- Closes the cable side of a robot arm's turning shoulder casting.
- Datum: centre of the arm's foot; x forward, y across, z up.
- The casting ends in a flat seam at y −88, with M4 threads at (x, z) = (50, 421), (8, 300), (84, 300) and (0, 209).
- The outside must continue the casting's skin. Its sections, as z: rear x/front x/half width/superellipse power, are 194: −99/99/99/2; 215: −94/100/101/2.2; 243: −80/100/104/2.6; 268: −52/101/106/3.2; 294: −16/104/107/4; 330: −12/112/108/5; 360 and 432: −17/117/108/5. The top closes as a 67 mm barrel.
- Moving leads reach y −97 around the shoulder axis at (50, 365). The end of the shoulder's motor, 54 mm across on that axis, reaches y −98.
- It bears only a hand's push, indoors.
- 12 a year, removed for service.

The surface is curved in two directions and only twelve are needed, so a mould can't pay. I print it in PA12 powder, which needs no supports inside, then smooth and paint it to match the casting.

The wall is 3 mm. Near the shoulder the skin bulges to y −108, so the inside lies near −105 and clears the leads by about 8 mm and the motor's end by about 7 mm.

Four 12 mm bosses carry the screws down to the seam. Each has a 4.5 mm hole and an 8 mm counterbore that leaves 3 mm under the head. The barrel's side rounds in and meets the seam near z 427, only about 6 mm above the top screw, so that screw's counterbore opens through the rim.

Near the bottom the round skirt meets the flat seam at a shallow angle, and the cover would taper to a feather edge. I cut it back there. The lower edge starts at z 194.5, half a millimetre above the casting's.

The part in FreeCAD (millimetres):

```python
"""Turret cable cover."""

import math

import FreeCAD as App
import Part
from FreeCAD import Vector


def both(v, centre=0):
    return (centre - v, centre + v)


CLEAR = {3: 3.4, 4: 4.5, 5: 5.5, 6: 6.6, 8: 9, 10: 11, 12: 13.5}
COVER_WALL = 3
TURRET_ROWS = [(194, -99, 99, 99, 2), (215, -94, 100, 101, 2.2), (243, -80, 100, 104, 2.6), (268, -52, 101, 106, 3.2), (294, -16, 104, 107, 4), (330, -12, 112, 108, 5), (360, -17, 117, 108, 5), (432, -17, 117, 108, 5)]
TURRET_LOBE = 67
TURRET_SEAM = 88
TURRET_COVER_SCREWS = [(50, 421), (8, 300), (84, 300), (0, 209)]
TURRET_COVER_EDGES = [[(-42, 194), (-47.5, 224, 40), (-47.5, 246.5, 35), (-28, 271), (-60, 271), (-60, 194)], [(42, 194), (96, 194), (96, 295), (84, 279)]]  # cut back to a land of 1 where the skirt runs out on the seam
FAR = 600


def block(xs, ys, zs):
    return Part.makeBox(*(abs(b - a) for a, b in (xs, ys, zs)), Vector(min(xs), min(ys), min(zs)))


def rods(points, d, span):
    """Rods along y, at points (x, z)."""
    return [Part.makeCylinder(d / 2, abs(span[1] - span[0]), Vector(x, min(span), z), Vector(0, 1, 0)) for x, z in points]


def prism(points, span):
    """A prism along y; a third number rounds that corner."""
    corners = [Vector(p[0], min(span), p[1]) for p in points]
    solid = Part.Face(Part.makePolygon(corners + corners[:1])).extrude(Vector(0, abs(span[1] - span[0]), 0))
    for u, v, *radius in points:
        if radius:
            edges = [e for e in solid.Edges if math.hypot(e.CenterOfMass.x - u, e.CenterOfMass.z - v) < 1e-3]
            solid = solid.makeFillet(radius[0], edges)
    return solid


SKIN_DRAFT = 2


def spline_poles(points, start, end):
    """Poles of the cubic spline through points at parameters 0, 1, 2, ..., with the given end derivatives."""
    poles = [points[0], points[0] + start * (1 / 3), *points[1:-1], points[-1] - end * (1 / 3), points[-1]]
    weights = [(1 / 4, 7 / 12, 1 / 6), *[(1 / 6, 2 / 3, 1 / 6)] * (len(points) - 4), (1 / 6, 7 / 12, 1 / 4)]
    for _ in range(40):
        for k, (a, b, c) in enumerate(weights, 1):
            poles[k + 1] = (points[k] - poles[k] * a - poles[k + 2] * c) * (1 / b)
    return poles


def section(x, y0, y1, half, power, slope):
    """The outline across a link at height x: y0 to y1 in the parting plane, half to each side. Power 2 is an ellipse, 6 nearly square."""
    y, wide, edges = (y0 + y1) / 2, (y1 - y0) / 2, []
    for high in (half, -half):
        lean = min(slope * half, 0.6 * wide)
        turns = [k * math.pi / 400 for k in range(401)]
        rise = [abs(math.sin(t)) ** (2 / power) if 0 < k < 400 else 0 for k, t in enumerate(turns)]
        fine = [Vector(y + (wide - lean * r) * math.copysign(abs(math.cos(t)) ** (2 / power), math.cos(t)), high * r, x) for t, r in zip(turns, rise)]
        run = [0]
        for a, b in zip(fine, fine[1:]):
            run.append(run[-1] + (b - a).Length)
        points = [fine[0]]
        for k in range(1, 12):
            s = run[-1] * k / 12
            i = sum(r <= s for r in run) - 1
            points.append(fine[i] + (fine[i + 1] - fine[i]) * ((s - run[i]) / (run[i + 1] - run[i])))
        points.append(fine[-1])
        ways = [Vector(-lean, way * high, 0).normalize() * (run[-1] / 12) for way in (1, -1)]
        poles = spline_poles(points, *ways)
        if high < 0:
            poles.reverse()
        curve = Part.BSplineCurve()
        curve.buildFromPolesMultsKnots(poles, [4] + [1] * 11 + [4], [float(k) for k in range(13)], False, 3)
        edges.append(curve.toShape())
    return Part.Wire(edges)


def closed_end(row, depth):
    """Rows that close an end over depth, as a barrel about the joint's axis."""
    x, y0, y1, half, power = row
    y = (y0 + y1) / 2
    steps = (0.12, 0.2, 0.3, 0.4, 0.5, 0.6, 0.7, 0.8, 0.87, 0.93, 0.97, 0.99, 1)
    arc = [(f, math.sqrt(1 - f * f)) for f in steps]
    return [(x + depth * (1 - u), y + (y0 - y) * f, y + (y1 - y) * f, half * (1 - (1 - f) ** 4 * 1.3), power) for f, u in arc]


def even(rows):
    """Rows at even steps, on curves that pass through the given ones without overshoot."""
    steps = [math.hypot(b[0] - a[0], max(abs(v - u) for u, v in zip(a[1:4], b[1:4]))) for a, b in zip(rows, rows[1:])]
    rates = [[(v - u) / h for u, v in zip(a, b)] for a, b, h in zip(rows, rows[1:], steps)]
    slopes = [rates[0], *([2 * p * q / (p + q) if p * q > 0 else 0 for p, q in zip(a, b)] for a, b in zip(rates, rates[1:])), rates[-1]]
    out, count = [], min(max(round(sum(steps) / 12), 28), 40)
    for i in range(count):
        s, k = i * sum(steps) / (count - 1), 0
        while k < len(steps) - 1 and s > steps[k]:
            s, k = s - steps[k], k + 1
        t, h = s / steps[k], steps[k]
        out.append([(1 + 2 * t) * (1 - t) ** 2 * a + t * (1 - t) ** 2 * h * p + t * t * (3 - 2 * t) * b + t * t * (t - 1) * h * q for a, b, p, q in zip(rows[k], rows[k + 1], slopes[k], slopes[k + 1])])
    return out


def skin(rows, depth, wall=0):
    """A smooth solid through rows, its far end closed over depth; with wall, the room inside it."""
    if wall:
        pairs = [(rows[max(k - 1, 0)], rows[min(k + 1, len(rows) - 1)]) for k in range(len(rows))]
        rows = [(r[0], *(r[i] + way * wall * math.hypot(1, (b[i] - a[i]) / (b[0] - a[0])) for i, way in ((1, 1), (2, -1), (3, -1))), r[4]) for r, (a, b) in zip(rows, pairs)]
    first = (rows[0][0] - (1 if wall else 0), *rows[0][1:])
    last = (rows[-1][0] - wall, *rows[-1][1:])
    rows = even([first, *rows[1:-1], *reversed(closed_end(last, wall - depth))])
    pairs = [(rows[max(k - 1, 0)], rows[min(k + 1, len(rows) - 1)]) for k in range(len(rows))]
    steep = [min(math.hypot(1, max(abs(b[1] - a[1]), abs(b[2] - a[2])) / (b[0] - a[0])), 4) for a, b in pairs]
    wires = [section(*r, math.tan(math.radians(SKIN_DRAFT)) * s) for r, s in zip(rows, steep)]
    return Part.makeLoft(wires, True, False, False, 8)


def turret_skin(wall=0):
    return skin(TURRET_ROWS, TURRET_LOBE, wall)


ANY = both(FAR)


def side_cover(outer, inner, side, seam, xs, zs, screws):
    """The part of a link's skin beyond its seam, with a boss for each screw. It is bedded on liquid gasket, which is not drawn"""
    room = inner.common(block((xs[0] + COVER_WALL, xs[1]), (side * (seam - 1), side * FAR), (zs[0] + COVER_WALL, zs[1])))
    room = room.cut(rods(screws, 12, ANY))
    cover = outer.common(block(xs, (side * seam, side * FAR), zs))
    cover = cover.cut(room)
    cover = cover.cut(rods(screws, CLEAR[4], ANY))
    return cover.cut(rods(screws, 8, (side * (seam + COVER_WALL), side * FAR)))


def turret_cover(side):
    cover = side_cover(turret_skin(), turret_skin(COVER_WALL), side, TURRET_SEAM, ANY, (TURRET_ROWS[0][0] + 0.5, FAR), TURRET_COVER_SCREWS)
    for edge in TURRET_COVER_EDGES:
        cover = cover.cut(prism(edge, ANY))
    x, z = TURRET_COVER_SCREWS[0]
    cover = cover.cut(block(both(4, x), (side * (TURRET_SEAM + COVER_WALL), side * FAR), (z, FAR)))  # the top screw's counterbore runs out through the rim
    return cover.removeSplitter()


def make_turret_cable_cover():
    return turret_cover(-1)


result = make_turret_cable_cover()
Part.show(result)
```
